Three wrist motors sit behind a robot's elbow housing, and this part carries them and closes the gears' oil bath. Datum: housing's rear face z 0, forearm axis at the origin, y down.
- Housing: 256 wide, y −248 to 232; M10 threads at x ±100, y ±112 and x ±84, y ±188; 8 mm dowels at (−100, −148) and (100, 148). Its gear room opens at z 0: 230 across on the axis, 118 across at y ±159.
- Motors: faces at z 40, centres y −159, 0 and 159; 110 spigots, 130 square, four M8 on 145 at 45°. Each weighs 9 kg. The outer two carry 108 mm pinions, which must go in with them.
- Two hoods stand on z 40, 150 wide, reaching y ±338; M8 inserts at x ±38, y ±292.
- Cable box, 56 wide, at x 98: M6 at y ±84.
- M16 filler and drain plugs, reachable with the motors on.

Peak motor torque 25 N m. Twenty a year.

All three motor faces lie 40 mm behind the housing, so one flat plate of that thickness does the job. It is 6061-T6, milled from plate. The motor bores, counterbores and outline are cut in one set-up, which keeps the 159 mm centres true for the gears.

- The 110 mm bores run right through, so a 108 mm pinion passes with its motor. Between them 49 mm of metal remains.
- The plate is 252 mm wide over the housing. It narrows to 152 mm wide lugs that reach y ±322 for the hoods.
- The hoods' screws come from the front, where these lugs stand clear of the housing.
- Counterbores 11 mm deep leave 29 mm under the M10 heads.
- The oil plugs are at x −98, y ±40, beside the middle motor, and open into the gear room. With the forearm level, the drain leaves all the oil below y 47, and the room reaches y 218. For an oil change the forearm is therefore turned straight up, so that the plate lies lowest; about 0.3 l still stays in each motor bore.
- Two 8 mm dowel holes fix the plate's position. They are reamed through plate and housing together, once a mandrel has centred the middle bore on the gears' bearing seat in the housing, a second has lined up an outer bore with its pinion's bearing seat there, and the plate is screwed on. Without the second, the screws' play would let the outer bores sit 0.4 mm aside. The two then stay a pair.

CAD program (CadQuery, mm):

```python
"""Motor plate."""

import math
import cadquery as cq

PITCH = {3: 0.5, 4: 0.7, 5: 0.8, 6: 1, 8: 1.25, 10: 1.5, 12: 1.75, 16: 2, 20: 2.5, 24: 3}
CLEARANCE = {3: 3.4, 4: 4.5, 5: 5.5, 6: 6.6, 8: 9, 10: 11, 12: 13.5, 16: 17.5, 20: 22, 24: 25}
COUNTERBORE = {4: 8, 5: 10, 6: 11, 8: 15, 10: 18, 12: 20, 16: 26, 20: 33, 24: 52}
EASY = 0.06  # a spigot under its bore
LEAD = 0.5  # lead-in chamfer


def tap_drill(m):
    return round(m - PITCH[m] + 0.001, 1)


def run_out(m):
    """How far the tap drill goes beyond a blind thread."""
    return round(1.7 * PITCH[m], 1)


def polar(d, count, start=0):
    """Places on a circle of diameter d."""
    angles = [math.radians(start + k * 360 / count) for k in range(count)]
    return [(d / 2 * math.cos(a), d / 2 * math.sin(a)) for a in angles]


class Bolts:
    """A screwed joint, its places in the plane of the plate."""

    def __init__(self, places, m, grip, length):
        self.places = places
        self.m = m
        self.grip = grip
        self.length = length

    def at(self, *points):
        places = [(x + u, y + v) for x, y in points for u, v in self.places]
        return Bolts(places, self.m, self.grip, self.length)

    @property
    def depth(self):
        return self.length - self.grip + 1.5 * PITCH[self.m]


SMALL_SPIGOT = 110  # AC servo motor 130
SMALL_BOLTS = Bolts(polar(145, 4, 45), 8, 13, 30)
PLUG_M = 16
SPUR_MODULE = 3
SPUR_TEETH = 72
PINION_TEETH = 34
SPUR_CENTRES = SPUR_MODULE * (SPUR_TEETH + PINION_TEETH) / 2
PLATE_T, PLATE_HALF, PLATE_TIP, PLATE_LUG = 40, 126, 322, 76
PLATE_BOLTS = Bolts([(s * x, t * y) for s in (-1, 1) for t in (-1, 1) for x, y in ((100, 112), (84, 188))], 10, PLATE_T - 11, 50)
PLATE_PINS = [(-100, -148), (100, 148)]
WRIST_MOTORS = [(0, y) for y in (-SPUR_CENTRES, 0, SPUR_CENTRES)]  # J4, J6, J5
GUARD_BOLTS = Bolts([(x, y) for x in (-38, 38) for y in (-292, 292)], 8, PLATE_T, 50)
PLATE_PLUGS = [(-98, y) for y in (-40, 40)]  # filler and drain of the oil bath
SPLITTER_AT = (98, 0)
SPLITTER_BOLTS = Bolts([(0, -84), (0, 84)], 6, 12, 25)
PIN = (8, 20)  # ISO 2338


def tap(body, bolts):
    """Tapped holes: the thread at its major diameter, and the tap drill's run-out."""
    m, depth = bolts.m, bolts.depth
    return body.pushPoints(bolts.places).cboreHole(tap_drill(m), m, depth, depth + run_out(m))


def plate_outline():
    half = [(PLATE_LUG, PLATE_TIP), (PLATE_LUG, 250), (PLATE_HALF, 205)]
    half += [(x, -y) for x, y in half[::-1]]
    return half[::-1] + [(-x, y) for x, y in half]


# the outline, drawn on the motors' face
plate = (
    cq.Workplane("XY", origin=(0, 0, PLATE_T))
    .polyline(plate_outline())
    .close()
    .extrude(-PLATE_T)
    .edges("|Z")
    .fillet(30)
)

# motor seats, with a lead-in
plate = (
    plate.pushPoints(WRIST_MOTORS)
    .hole(SMALL_SPIGOT + EASY)
    .faces(">Z")
    .edges(cq.selectors.RadiusNthSelector(-1))
    .chamfer(LEAD)
)

# screws
plate = (
    plate.pushPoints(PLATE_BOLTS.places)
    .cboreHole(CLEARANCE[PLATE_BOLTS.m], COUNTERBORE[PLATE_BOLTS.m], PLATE_T - PLATE_BOLTS.grip)
    .pushPoints(GUARD_BOLTS.places)
    .hole(CLEARANCE[GUARD_BOLTS.m])
)
plate = tap(plate, SMALL_BOLTS.at(*WRIST_MOTORS))
plate = tap(plate, SPLITTER_BOLTS.at(SPLITTER_AT))

# pins and oil plugs
plate = (
    plate.pushPoints(PLATE_PINS)
    .hole(PIN[0])
    .pushPoints(PLATE_PLUGS)
    .cboreHole(tap_drill(PLUG_M), PLUG_M, PLUG_M)
)

result = plate
```
